All lines of a robot arm enter through an opening in the back of its base, and this part closes that opening and carries the connectors. The opening is 94 mm wide and 160 mm high, in a flat face about 128 mm wide. From the opening's centre, M4 threads lie at ±54 mm across and at 0 and ±84 mm in height. The connectors are one M32 power socket, two M20 signal sockets, one M12 Ethernet socket, four M5 air fittings and an M4 earth stud. All are held by nuts behind, 43, 28, 17, 8 and 8 mm over their corners. An inner cable bracket needs two M4 screws at ±24 mm, 60 mm below centre. Plugs are pushed and pulled by hand, indoors. 1,500 a year are made.

Everything here is a hole in a flat sheet, so I laser cut 3 mm DC01 and paint it, but leave the back bare for the earth. Steel takes the tightening of an M32 nut and the pull on plugs without dishing, and gives the earth stud a conductive seat.

The outline is 122 x 184 mm with 8 mm corners. It overlaps the opening by 14 mm at the sides and 12 mm at the ends, and stays 3 mm inside the base's face.

The nuts behind must pass the opening, so every connector keeps its nut inside 94 x 160 mm. The power socket sits low, 48 mm from each signal socket, which leaves over 12 mm between nut corners for a spanner. The air fittings stand in a row at 11 mm pitch. The earth stud has the top to itself. Socket holes are 0.4 mm over the thread.

The part in CadQuery (millimetres):

```python
"""Connector plate.

y = 0 is the underside of the base, so the opening's centre is at x = 0, y = 110.
The painted front is at z = 0 and the bare back at z = 3. Seen from the front, x runs to the left.
"""

import cadquery as cq

CLEAR = {2.5: 2.9, 3: 3.4, 4: 4.5, 5: 5.5, 6: 6.6, 8: 9, 12: 13.5}

PANEL_Z = 110
PANEL_T = 3
PANEL_SCREWS = [(y, PANEL_Z + z) for y in (-54, 54) for z in (-84, 0, 84)]
POWER_AT, SERIAL_AT, USER_AT, ETHERNET_AT, EARTH_AT = (20, 78), (-28, 78), (18, 126), (-36, 147), (18, 168)
AIR_IN = [(y, 108) for y in (-38, -27, -16, -5)]
HARNESS_SCREWS = [(24, 50), (-24, 50)]

result = (
    cq.Workplane("XY", origin=(0, PANEL_Z, 0))
    .box(122, 184, PANEL_T, centered=(True, True, False))
    .edges("|Z")
    .fillet(8)
    .faces(">Z")
    .workplane(origin=(0, 0, 0))
    .pushPoints([*PANEL_SCREWS, EARTH_AT, *HARNESS_SCREWS])
    .hole(CLEAR[4])
    .pushPoints(AIR_IN)
    .hole(5.3)
    .pushPoints([POWER_AT])
    .hole(32.4)
    .pushPoints([SERIAL_AT, USER_AT])
    .hole(20.4)
    .pushPoints([ETHERNET_AT])
    .hole(12.4)
)
```
